- Axle for a small support roller at the tail of a pool cleaner.
- Datum: outer face of a boss on the body's side wall; depths run inward.
- The boss has a flat through-hole, 3.9 mm wide and 10.3 mm tall, 6 deep.
- The roller lies just inside the wall, from 6.5 to 18.5 deep. The wall leans a little, and the roller's rim has 0.4 mm to it. Its bore is 8.5 mm at the inner end, with a square edge there.
- The roller must turn freely; the axle must not.
- Upward load from the floor: 11 N at most, all on one roller.
- Pushed in from outside by hand at the bench, with nothing to screw.
- Under water with sand.
- 40,000 a year; the mould should need no sliding cores.

The hole is already a key, so the pin's shank fills it: 10.2 mm tall and 3.8 mm thick. A round head, 14.2 mm across, stops it outside.

Beyond the wall the pin goes on as a flat stem with rounded edges, 8.2 mm over them, on which the roller turns. Its end is forked, and two barbs 9.8 mm across spring out behind the roller's square edge. They catch 0.65 mm on each side and leave 0.7 mm of end play: 0.3 mm to the barbs and 0.4 mm to the wall. Their backs are square, so the roller can't push them in.

The floor's 11 N acts 6.5 mm from the wall. On a section 3.8 mm thick and 8.2 mm tall, that bends the stem with only 1.7 MPa, because the flat stands upright. The fork's lower leg, 2 mm thick, carries the innermost 5 mm of the roller: 4.7 N on a 2.5 mm lever, or about 5 MPa.

Being flat also suits the mould. It parts through both legs, so the barbs lie open to the two halves. Acetal gives the legs their spring and runs well in water.

The part in FreeCAD (millimetres):

```python
"""Tail pin. Its head lies on z = 0, the boss's outer face; depths run toward -z, and x stands upright. The flat shank fills the boss, and the barbs catch behind the roller."""

import FreeCAD as App
import Part
from FreeCAD import Vector

PLAY = 0.3  # from the roller, as placed, to the barbs
BARB = 0.7
STUB_BORE = 8.4
STEM_T = 3.8
SIDE_X = 109
TAIL_L = 12
TAIL_BOSS_X = 115.5
TAIL_SHANK = 10.2
TAIL_LEG = 7.5


def half_section(points):
    """An outline in (r, z), to be revolved about z."""
    corners = [Vector(x, 0, z) for x, z in points]
    return Part.Face(Part.makePolygon(corners + corners[:1]))


def barbed_stem(reach, leg, ramp):
    """A flat stem below z = 0, round at its edges. Its forked end catches behind a bore of about STUB_BORE.
    The barbs' backs are square, or slope by ramp, so that a firm pull draws it."""
    r, barb = STUB_BORE / 2 - 0.1, STUB_BORE / 2 + BARB
    gap, crotch = r - 2, leg - reach
    stem = half_section([(0, -reach - 4), (r - 0.7, -reach - 4), (barb, -reach - 0.8), (barb, -reach - ramp), (r, -reach),
                         (r, 0.5), (0, 0.5)]).revolve(Vector(0, 0, 0), Vector(0, 0, 1), 360)
    a, b = Vector(-gap, -barb, -reach - 5), Vector(gap, -barb, -reach - 5)
    c, d = Vector(gap, -barb, crotch - gap), Vector(-gap, -barb, crotch - gap)
    fork = Part.Wire([
        Part.LineSegment(a, b).toShape(),
        Part.LineSegment(b, c).toShape(),
        Part.Arc(c, Vector(0, -barb, crotch), d).toShape(),
        Part.LineSegment(d, a).toShape(),
    ])
    stem = stem.cut(Part.Face(fork).extrude(Vector(0, 2 * barb, 0)))
    return stem.common(Part.makeBox(3 * barb, STEM_T, 3 * reach, Vector(-1.5 * barb, -STEM_T / 2, -1.5 * reach)))


r, shank = TAIL_SHANK / 2 + 2, TAIL_BOSS_X - SIDE_X

head = half_section([(0, 0), (r, 0.07), (r, 1.6), (0, 2.2)]).revolve(Vector(0, 0, 0), Vector(0, 0, 1), 360)
rim = [e for e in head.Edges if isinstance(e.Curve, Part.Circle) and abs(e.CenterOfMass.z - 1.6) < 1e-3]
head = head.makeFillet(0.6, rim)

bottom = 0.3 - shank
flat = Part.makeBox(TAIL_SHANK, STEM_T, 0.5 - bottom, Vector(-TAIL_SHANK / 2, -STEM_T / 2, bottom))
corners = [e for e in flat.Edges
           if abs(e.CenterOfMass.z - bottom) < 1e-3 and abs(abs(e.CenterOfMass.x) - TAIL_SHANK / 2) < 1e-3]
flat = flat.makeFillet(0.8, corners)

pin = head.multiFuse([flat, barbed_stem(shank + TAIL_L + PLAY, TAIL_LEG, 0)]).removeSplitter()

result = pin
Part.show(result)
```
